A diver lets out his watch bracelet by pulling this sliding piece from under the clasp's bottom blade. We want at least 15 mm of travel in steps of 2.5 mm or less.

Datum: centre of the wrist arc, x toward the hinge. The guide's roof is at radius 50.1 and steps up by 0.5 mm at about y = ±5.5. Side walls stand at y = ±7.2, and lips reach in to y = ±6.2 with their tops at radius 49.4.

A pawl tooth 2.1 mm wide comes down at x = -2.0, to radius 49.2. It is 0.35 mm long at the tip, square on the side that holds the pull and sloped 45° on the other. A stop pin with a 1.6 mm shank is welded in, 10° off vertical toward the hinge at full extension.

The outer end takes a 16 mm link on a spring bar with 0.9 mm tips. Pull 200 N, in sea water. 60,000 a year.

The ears and the bars between the slots decide the material: half-hard 301 strip, 0.9 mm thick, with a yield of about 760 MPa. I estimate 640 MPa at the ears' roots under 200 N, still to be tested; their inner corners will yield locally. In sea water 301 pits sooner than 316, above all in the narrow gaps of the guide, so the clasp must be rinsed in fresh water after each dive.

The slots are 1.1 × 2.5 mm at 2.0 mm pitch. That leaves bars of 0.9 mm, as wide as the sheet is thick, which a punch can still pierce. Ramps are coined on the side that lifts the tooth and at the slot's ends. The holding side stays square, so the pull can't lift the tooth. The last of the fourteen places lies on the end bend and is only coined.

Both edges are raised 0.5 mm to follow the guide, with 0.15 mm of play above and below. The body is 13.6 mm wide and widens to 14.4 mm where the ears begin. These stand 16.2 mm apart inside and have 1.1 mm holes.

The part in FreeCAD (millimetres):

```python
"""Extension. Rack with two rails and the bracelet's ears."""

from math import atan2, cos, degrees, radians, sin, tan
import FreeCAD as App
import Part
from FreeCAD import Vector


def polar(radius, angle, centre=Vector(0, 0, 0)):
    """A place in the side view; the angle counts from straight up toward +x."""
    return centre + Vector(sin(radians(angle)), 0, cos(radians(angle))) * radius


WRIST_R = 50
PLAY = 0.1
THIN = 0.6
SLIDE_T = 0.9
CORNER_R = 0.4
PIN_D = 1.2                                                           # hinge pin
CURL_PLAY = 0.05                                                      # between the hinge pin and the sheet curled round it
CURL_R = (PIN_D + CURL_PLAY + THIN) / 2
HINGE_R, HINGE_A = 50.9, 38.5
HINGE_PIN = polar(HINGE_R, HINGE_A)
FLOOR_Z = HINGE_PIN.z - CURL_R - THIN / 2                             # underside of the hinge; the ears reach down as far
STEP, STEP_Y0, STEP_Y1, STEP_R = 0.5, 5.0, 5.6, 0.6
BED_R = WRIST_R + PLAY + THIN / 2
GUIDE_PLAY = 0.15                                                     # above and below the extension
SLIDE_R = BED_R - THIN / 2 - GUIDE_PLAY                               # its top
SLIDE_Y, RAIL_SHIFT = 6.8, 0.35
END_X, END_A, END_SLOPE, END_R = -26.7, -30.3, 32, 2 * SLIDE_T
EAR_Y, EAR_L, EAR_R, EAR_HOLE = 9.0, 3.3, 2 * SLIDE_T, 1.1            # for a standard 16 mm link end on a spring bar with 0.9 tips
FLARE_Y, FLARE_H = EAR_Y - EAR_R, 1.5                                 # the slide widens into the roots of the ears
RACK_PITCH = 2.0
RACK_SLOTS = 14
RACK_A = -2.5
RACK_STEP = degrees(RACK_PITCH / SLIDE_R)
SLOT_L, SLOT_W, SLOT_RAMP = 1.1, 2.5, 0.4
TAIL_A = 14.3
END_CREASE = polar(SLIDE_R, END_A)
END_CORNER = Vector(END_X, 0, END_CREASE.z - (END_CREASE.x - END_X) * tan(radians(END_SLOPE)))
EAR_TOP = END_CORNER.z - END_R * tan(radians(45 - END_SLOPE / 2))
EAR_EYE = Vector(END_X - EAR_L + (EAR_TOP - FLOOR_Z) / 2, 0, (EAR_TOP + FLOOR_Z) / 2)
STOP_SHANK = 1.6
STOP_A = 10


def tangent(angle, radius):
    """The place where a plane touches the wrist arc at this angle."""
    turn = App.Placement(Vector(0, 0, 0), App.Rotation(Vector(0, 1, 0), angle))
    return turn.multiply(App.Placement(Vector(0, 0, radius), App.Rotation()))


def moved(shape, place):
    shape = shape.copy()
    shape.Placement = place.multiply(shape.Placement)
    return shape


def both_sides(half):
    return [(-y, z) for y, z in half[::-1]] + half


def closed_wire(points, radii=None):
    """A closed outline; radii maps the index of a corner to its rounding."""
    radii = radii or {}
    count = len(points)
    edges, starts, ends = [], [], []
    arcs = {}
    for i, point in enumerate(points):
        start = end = point
        if i in radii:
            back = (points[i - 1] - point).normalize()
            ahead = (points[(i + 1) % count] - point).normalize()
            half = back.getAngle(ahead) / 2
            start = point + back * (radii[i] / tan(half))
            end = point + ahead * (radii[i] / tan(half))
            middle = point + (back + ahead).normalize() * (radii[i] / sin(half) - radii[i])
            arcs[i] = Part.Arc(start, middle, end).toShape()
        starts.append(start)
        ends.append(end)
    for i in range(count):
        if i in arcs:
            edges.append(arcs[i])
        edges.append(Part.LineSegment(ends[i], starts[(i + 1) % count]).toShape())
    return Part.Wire(edges)


def arched(section, a0, a1):
    """A section (y, radius) swept along the wrist arc."""
    axis = Vector(0, 1, 0)
    return section.rotated(Vector(0, 0, 0), axis, a0).revolve(Vector(0, 0, 0), axis, a1 - a0)


def rounded(length, width, radius, centre):
    corners = [(-1, -1), (1, -1), (1, 1), (-1, 1)]
    points = [centre + Vector(x * length / 2, y * width / 2, 0) for x, y in corners]
    return closed_wire(points, {i: radius for i in range(4)})


RACK = [tangent(RACK_A - i * RACK_STEP, SLIDE_R) for i in range(RACK_SLOTS)]


def slide_form(inset):
    """All that lies under the extension's top face (inset 0) or its underside (inset SLIDE_T)."""
    shift = RAIL_SHIFT + (inset - SLIDE_T / 2) * tan(atan2(STEP, STEP_Y1 - STEP_Y0) / 2)
    rail = [(STEP_Y0 + shift, SLIDE_R - inset), (STEP_Y1 + shift, SLIDE_R + STEP - inset)]
    outline = both_sides([*rail, (2 * SLIDE_Y, SLIDE_R + STEP - inset), (2 * SLIDE_Y, 30)])
    section = Part.Face(closed_wire(
        [Vector(0, y, z) for y, z in outline],
        {i: STEP_R for i in (2, 3, 4, 5)},                            # the corners of the rails
    ))
    slope = radians(END_SLOPE)
    corner = END_CORNER + Vector(inset, 0, inset * (tan(slope) - 1 / cos(slope)))
    high = polar(WRIST_R, 90 - END_SLOPE, corner)
    points = [(corner.x, 0), (WRIST_R, 0), (WRIST_R, high.z), (high.x, high.z), (corner.x, corner.z)]
    profile = Part.Face(closed_wire(
        [Vector(x, -3 * SLIDE_Y, z) for x, z in points],
        {4: END_R - inset},
    )).extrude(Vector(0, 6 * SLIDE_Y, 0))
    return arched(section, -45, 30).common(profile)


def slot_ramp():
    """The coined lead-in of a rack slot: on its ends and on the side that lifts the pawl."""
    low = rounded(SLOT_L - 3 * PLAY, SLOT_W - PLAY, CORNER_R / 2, Vector(-PLAY, 0, -SLOT_RAMP))
    high = rounded(
        SLOT_L + 2 * SLOT_RAMP, SLOT_W + 4 * SLOT_RAMP, 2 * CORNER_R, Vector(-SLOT_RAMP, 0, SLOT_RAMP)
    )
    return Part.makeLoft([low, high], True)


ear = Part.Face(closed_wire(
    [
        Vector(END_X, SLIDE_Y, FLOOR_Z),
        Vector(END_X + SLIDE_T, SLIDE_Y, FLOOR_Z),
        Vector(END_X + SLIDE_T, EAR_Y, FLOOR_Z),
        Vector(END_X - EAR_L, EAR_Y, FLOOR_Z),
        Vector(END_X - EAR_L, EAR_Y - SLIDE_T, FLOOR_Z),
        Vector(END_X, EAR_Y - SLIDE_T, FLOOR_Z),
    ],
    {2: EAR_R, 5: EAR_R - SLIDE_T},
)).extrude(Vector(0, 0, EAR_TOP - FLOOR_Z))
tip_edges = [
    edge for edge in ear.Edges
    if edge.BoundBox.XMax < END_X - EAR_L + 0.01 and edge.BoundBox.ZLength < 0.01
]
ear = ear.makeFillet(1, tip_edges)
eye = Part.makeCylinder(
    EAR_HOLE / 2, 4 * SLIDE_T, Vector(EAR_EYE.x, EAR_Y - 2 * SLIDE_T, EAR_EYE.z), Vector(0, 1, 0)
)
ear = ear.cut(eye)

tail = polar(2 * WRIST_R, TAIL_A)
side = Part.Face(closed_wire([
    Vector(-WRIST_R, -FLARE_Y, FLOOR_Z),
    Vector(FLOOR_Z * tan(radians(TAIL_A)), -FLARE_Y, FLOOR_Z),
    Vector(tail.x, -FLARE_Y, tail.z),
    Vector(-WRIST_R, -FLARE_Y, tail.z),
])).extrude(Vector(0, 2 * FLARE_Y, 0))
front_outline = both_sides(
    [(SLIDE_Y, 2 * WRIST_R), (SLIDE_Y, EAR_TOP + FLARE_H), (FLARE_Y, EAR_TOP), (FLARE_Y, 0)]
)
front = Part.Face(
    closed_wire([Vector(-WRIST_R, y, z) for y, z in front_outline])
).extrude(Vector(2 * WRIST_R, 0, 0))
slide = (
    slide_form(0)
    .cut(slide_form(SLIDE_T))
    .common(side)
    .common(front)
    .fuse(ear)
    .fuse(ear.mirror(Vector(0, 0, 0), Vector(0, 1, 0)))
    .removeSplitter()
)

slot = Part.Face(
    rounded(SLOT_L, SLOT_W, CORNER_R / 2, Vector(0, 0, -2 * SLIDE_T))
).extrude(Vector(0, 0, 4 * SLIDE_T))
ramp = slot_ramp()
stop = Part.makeCylinder(STOP_SHANK / 2, 4 * SLIDE_T, Vector(0, 0, -2 * SLIDE_T))
for place in RACK[:-1]:                                         # the last, on the bend, is only coined
    slide = slide.cut(moved(slot, place))
for place in RACK:
    slide = slide.cut(moved(ramp, place))
slide = slide.cut(moved(stop, tangent(STOP_A, SLIDE_R)))

result = slide.removeSplitter()
Part.show(result)
```
